Carrier for one coil of a current transformer; two per product, 60,000 a year.

Datum: z = 0 is 0.1 above the core's yoke; leg axis x = y = 0.

- Core leg: 10 x 10, up to z = 48.9. The yoke, 10 x 10, runs off toward +x below z = -0.1.
- Coil: 1,000 turns of wire, 0.28 over its enamel. It must start at least 5 mm from the yoke.
- Two pins, 1.2 in diameter, at (8.5, ±8.5), point down through a circuit board whose upper face is at z = -20.6. The pins' upper ends are knurled, 1.4 over the crests. You carry the board. The coil's ends are wrapped round the pins above it and dip-soldered.
- Housing: room of ±12 in x and y, narrowing to x > 3.3 at the board; top wall from z = 41.7 to 44.2, open round the leg, 13.6 wide in x.
- A closing bar comes down over the leg. Its mouth is 14 wide in x at z = 46.4 and must be centred.

60 °C, UL 94 V-0.

Dip-soldered pins rule out plastics that soften early, so this is PBT-GF30 V0, injection moulded. Two slides meet in the middle of the bore. It is 10.6 x 10.3 mm there and widens by 0.5° toward both ends.

The barrel is 13.4 mm square with 1 mm corners, which are kind to the wire. Flanges 21 mm square leave 34.2 mm of winding length and 3.8 mm of depth. The 1,000 turns need about 2.3 mm of that. A 4.5 mm foot under the lower flange starts the winding 5.9 mm from the yoke.

Two arms reach down past the yoke, one on each side, and carry the board on their ends. Each is a channel for one end of the winding. It leads from a slot in the flange to a block with a pin hole 3.5 mm deep and 0.01 mm tight on the plain pin. That is less than the hole's moulding tolerance, so the pin grips by its knurl, whose crests bite 0.1 mm a side. The block stops 2 mm above the board, as room for the wraps.

Above the upper flange the barrel runs on as a sleeve to z = 48.4, just short of the leg's end. Its nose tapers at 27° to guide the bar.

The part in CadQuery (millimetres):

```python
"""Bobbin. The barrel stands on the yoke, and runs on past the upper flange as a sleeve with a tapered nose."""

import math

import cadquery as cq

FIT = 0.1
RIB_DRAFT = 0.5
LEAD_IN = 27
NOSE = 0.7
LEG = 10
LEG_X = 31.5
YOKE_Y = -18.5
COIL_L = 34.2
BORE, BORE_H, BARREL, BARREL_R, BOBBIN_L, BOBBIN_Y = 10.6, 10.3, 13.4, 1, 48.4, YOKE_Y + FIT
FLANGE, FLANGE_T, WIRE_SLOT, WIRE_X = 21, 1.3, 1.2, 26.2
FOOT, STAND_OFF = 4.5, 10.5  # they keep winding and board away from the yoke, for 600 V and for the leads' loops
BOARD_Y = YOKE_Y - LEG - STAND_OFF
ARM_L, ARM_W, ARM_WALL, ARM_FLOOR, WRAP_ROOM = BOBBIN_Y - BOARD_Y, 7.5, 1.1, 6.9, 2
PIN_D = 1.2
PIN_GRIP = 3.5
PIN_TIGHT = 0.01
PIN_X, PIN_PITCH, PIN_BLOCK, PIN_BLOCK_R = 23, 17, (4, 5), 0.8


def drafted_block(width, height, z):
    """A square block on z that narrows from the parting plane y = 0 to both sides."""
    return (
        cq.Workplane("XZ", origin=(0, 0, z))
        .rect(width, height, centered=(True, False))
        .extrude(width / 2, taper=RIB_DRAFT)
        .mirror("XZ", union=True)
    )


def bobbin_bore(end, width=BORE):
    """Half of the bore, which widens from the middle toward z = end."""
    depth = BOBBIN_L / 2 - end
    growth = 2 * abs(depth) * math.tan(math.radians(RIB_DRAFT))
    return (
        cq.Workplane(cq.Plane(origin=(0, 0, end), xDir=(1, 0, 0), normal=(0, 0, depth)))
        .rect(width + growth, BORE_H + growth)
        .extrude(abs(depth), taper=RIB_DRAFT)
    )


def bobbin_arm():
    """A channel that leads an end of the winding past the yoke to its pin. Its floor runs on and carries the board."""
    x0, x1, top, end = FLANGE / 2 - ARM_W, FLANGE / 2, FOOT + FLANGE_T / 2, WRAP_ROOM - ARM_L
    block_x, block_top = x1 - PIN_BLOCK[0], end + PIN_BLOCK[1]
    floor = (
        cq.Workplane("XZ")
        .polyline([(x0, end), (x0 + WRAP_ROOM, -ARM_L), (x1, -ARM_L), (x1, top), (x0, top)])  # its corner is cut back from the case's flank
        .close()
        .extrude(ARM_FLOOR, taper=RIB_DRAFT)
    )
    inner_wall = (
        cq.Workplane("XZ")
        .moveTo(x0, end)
        .rect(ARM_WALL, top - end, centered=False)
        .extrude(FLANGE / 2, taper=RIB_DRAFT)
    )
    outer_wall = (
        cq.Workplane("XZ")
        .moveTo(x1 - ARM_WALL, end)
        .rect(ARM_WALL, top - end, centered=False)
        .extrude(FLANGE / 2, taper=RIB_DRAFT)
    )
    block = (
        cq.Workplane("XZ")
        .moveTo(x1, end)
        .lineTo(x1, block_top)
        .lineTo(block_x, block_top)
        .lineTo(block_x, end + PIN_BLOCK_R)
        .tangentArcPoint((block_x + PIN_BLOCK_R, end), relative=False)  # the wire is drawn round this corner
        .close()
        .extrude(FLANGE / 2, taper=RIB_DRAFT)
    )
    pin_hole = (
        cq.Workplane("XY", origin=(LEG_X - PIN_X, -PIN_PITCH / 2, end))
        .circle((PIN_D - PIN_TIGHT) / 2)
        .extrude(PIN_GRIP)
    )
    return (
        floor.union(inner_wall)
        .union(outer_wall)
        .union(block)
        .cut(bobbin_bore(-ARM_L, 2 * FLANGE))
        .cut(pin_hole)
    )


barrel = drafted_block(BARREL, BOBBIN_L, 0).edges("|Z and (>Y or <Y)").fillet(BARREL_R)
tip = BARREL / 2 - NOSE
nose_base = 2 * (tip + BOBBIN_L * math.tan(math.radians(LEAD_IN)))
nose = cq.Workplane("XY").rect(nose_base, nose_base).extrude(BOBBIN_L, taper=LEAD_IN)

body = (
    barrel.intersect(nose)
    .union(drafted_block(FLANGE, FLANGE_T, FOOT))
    .union(drafted_block(FLANGE, FLANGE_T, FOOT + FLANGE_T + COIL_L))
    .cut(bobbin_bore(0))
    .cut(bobbin_bore(BOBBIN_L))
)

arm = bobbin_arm()
body = body.union(arm).union(arm.mirror("XZ"))

# slots for the ends of the winding
slots = (
    cq.Workplane("XY", origin=(LEG_X - WIRE_X, 0, FOOT))
    .pushPoints([(0, -FLANGE / 2), (0, FLANGE / 2)])
    .box(WIRE_SLOT, FLANGE - 2 * ARM_FLOOR, FLANGE_T, centered=(True, True, False))
)

result = body.cut(slots)
```
